Datum: back of a vacuum gauge's flange, depth measured towards the chamber; mm.
- Leads chamber pressure into the gauge's stem and seals the stem where it passes through a door.
- Gauge stem: square to depth 35.5, then G1/4 thread to 46.5, then a tip 5 across to 48.5 with a 2.5 bore. An O-ring 5 x 2.5 sits on the tip.
- Door: floor at depth 41. In it is an O-ring 17 x 2.5 in a bore 21 across, down to 44.3; then a hole 17.2 across to 48, where the chamber begins.
- The gauge's flange is screwed to the door, so this part's depth varies a little and it must slide in its seal.
- It is tightened on the stem before the gauge goes in.
- Full vacuum, water vapour, 5 to 40 °C.
- 3,000 a year.

If the stem's own thread had to seal in the door, the flange and the thread would fight over where the gauge sits. A smooth sleeve on the stem lets the flange decide, and the O-ring seals at any depth.

The sleeve is 17 across, which squeezes the door's O-ring by 20% in its 21 bore, and it has 0.2 of play in the 17.2 hole that centres it. It runs from depth 36.5 to 51. The last edge is chamfered by 0.8, so it enters the ring without cutting it.

Inside, the G1/4 thread ends at a floor 2.5 thick. The stem's tip bottoms there and leaves 2 mm for its 2.5 O-ring, again 20%. A 3 mm hole lets the pressure through.

A hexagon 21 across flats takes the spanner and stops 1.2 short of the door's floor. It is moulded in polypropylene, parted at the mouth, so that no seam crosses the sealing band.

The part in build123d (millimetres):

```python
"""Bush. z = 0 is the back of the gauge's flange, and the chamber lies towards -z: depth 36.5 is z = -36.5."""

from build123d import *

DRAFT = 1
G14_D = 13.16
HEX_AF = 21
HEX_D = 23
CASE_DEPTH = 27.5
STEM_NECK = 8
STEM_L = 11
TIP_L = 2
BUSH_D, BUSH_HEAD, BUSH_FLOOR, BUSH_HOLE_D = 17, 3.3, 2.5, 3  # seals on the stem's end, and slides in an O-ring in the door
HIGH = (Align.CENTER, Align.CENTER, Align.MAX)


def hexagon(play=0):
    """The hexagon for the spanner, with turned corners."""
    with BuildSketch() as outline:
        RegularPolygon((HEX_AF + play) / 2, 6, major_radius=False, rotation=30)
        Circle((HEX_D + play) / 2, mode=Mode.INTERSECT)
    return outline.sketch


SHOULDER_Z = -CASE_DEPTH - STEM_NECK
MOUTH_Z, TIP_Z = SHOULDER_Z - 1, SHOULDER_Z - STEM_L - TIP_L

with BuildPart() as bush:
    with BuildSketch(Plane.XY.offset(MOUTH_Z)):
        add(hexagon())
    extrude(amount=-BUSH_HEAD, taper=DRAFT)
    with Locations((0, 0, MOUTH_Z)):
        Cone(BUSH_D / 2 - 0.06, BUSH_D / 2 + 0.08, MOUTH_Z - TIP_Z + BUSH_FLOOR, align=HIGH)
        chamfer(bush.edges().group_by(Axis.Z)[0], 0.8)
        CounterBoreHole(BUSH_HOLE_D / 2, G14_D / 2, MOUTH_Z - TIP_Z)

result = bush.part
```
